In a robot's wrist, a flexible gear cup drives the tool flange, which runs in a crossed roller bearing. One piece between them must join the two on centre and hold the bearing's inner ring. Zero is the ring's rear face; sizes in mm.

- Inner ring: bore 30, outside 38. A shim between it and the flange's shoulder is picked to suit its width, so that the ring is nipped by 0.02.
- Flange, in front: rear face 0.2 ahead of zero, with a friction shim in the gap; bore 10, 4.8 deep; six M3 threads on a 19 circle.
- Cup, behind: rigid boss 27.2 across and 4 thick, bore 11, front face 3.1 behind zero, with another 0.2 shim. Its thin wall outside the boss flexes and must stay free.
- Fixed housing bore round the piece: 45.
- 43 N m at peak. In grease.
- 1,200 a year.

Cup, disc and flange are clamped as one stack by six M3 screws, so the disc itself needs only six 3.4 mm clearance holes. The 43 N m passes by friction at the shims: 43 / 0.0095 = 4.5 kN at the screw circle, or 750 N per screw.

The rim is 37 mm across. It overlaps the 30 mm bore of the inner ring by 3.5 mm all round, enough to pull the ring against the flange, and clears the housing by 4 mm. Toward the cup only a 27 mm face stands forward, by 0.8 mm, so the flexing wall outside the boss touches nothing.

A spigot on each side centres the parts: 10.99 mm in the cup, 9.99 mm in the flange. Both are turned in one chucking, since any offset between them would make the gear run out. At 2.9 mm thick the disc has to be steel; C45 bar, oiled, is enough in grease.

CAD program (CadQuery, mm):

```python
"""Clamp disc. Z runs forward, from the cup to the flange; the brief's zero, the inner ring's rear face, is at z = 78."""

import cadquery as cq

CLEAR = {3: 3.4}
CLOSE = 0.01  # the play of what centres a gear set or slides in a bearing
LEAD = 0.5  # lead-in chamfer
SMALL_LEAD = 0.3  # on the spigots

# The twist gear's cup
GEAR_WIDE = 6.5
GEAR_DEEP = 21.4
GEAR_BORE = 11
BOSS_CIRCLE = 19
BOSS_SCREWS = 6

SHIM = 0.2
TWIST_SPLINE_X = 47
TWIST_CUP_X = TWIST_SPLINE_X + GEAR_WIDE + GEAR_DEEP
NOSE_END = 80
ROLLERS_X = NOSE_END - 2  # the rear face of the bearing's inner ring


def step(d, start, end):
    return cq.Workplane("XY", origin=(0, 0, start)).circle(d / 2).extrude(end - start)


rear_spigot = step(GEAR_BORE - CLOSE, TWIST_CUP_X - 3, TWIST_CUP_X + SHIM).faces("<Z").edges().chamfer(SMALL_LEAD)
collar = step(27, TWIST_CUP_X + SHIM, TWIST_CUP_X + 1).faces("<Z").edges().chamfer(LEAD)
flange = step(37, TWIST_CUP_X + 1, ROLLERS_X).edges("%CIRCLE").chamfer(LEAD)
front_spigot = step(10 - CLOSE, ROLLERS_X, ROLLERS_X + 3).faces(">Z").edges().chamfer(SMALL_LEAD)

screws = (
    cq.Workplane("XY", origin=(0, 0, TWIST_CUP_X + SHIM))
    .polarArray(BOSS_CIRCLE / 2, 0, 360, BOSS_SCREWS)
    .circle(CLEAR[3] / 2)
    .extrude(ROLLERS_X - TWIST_CUP_X - SHIM)
)

result = flange.union(collar).union(rear_spigot).union(front_spigot).cut(screws)
```
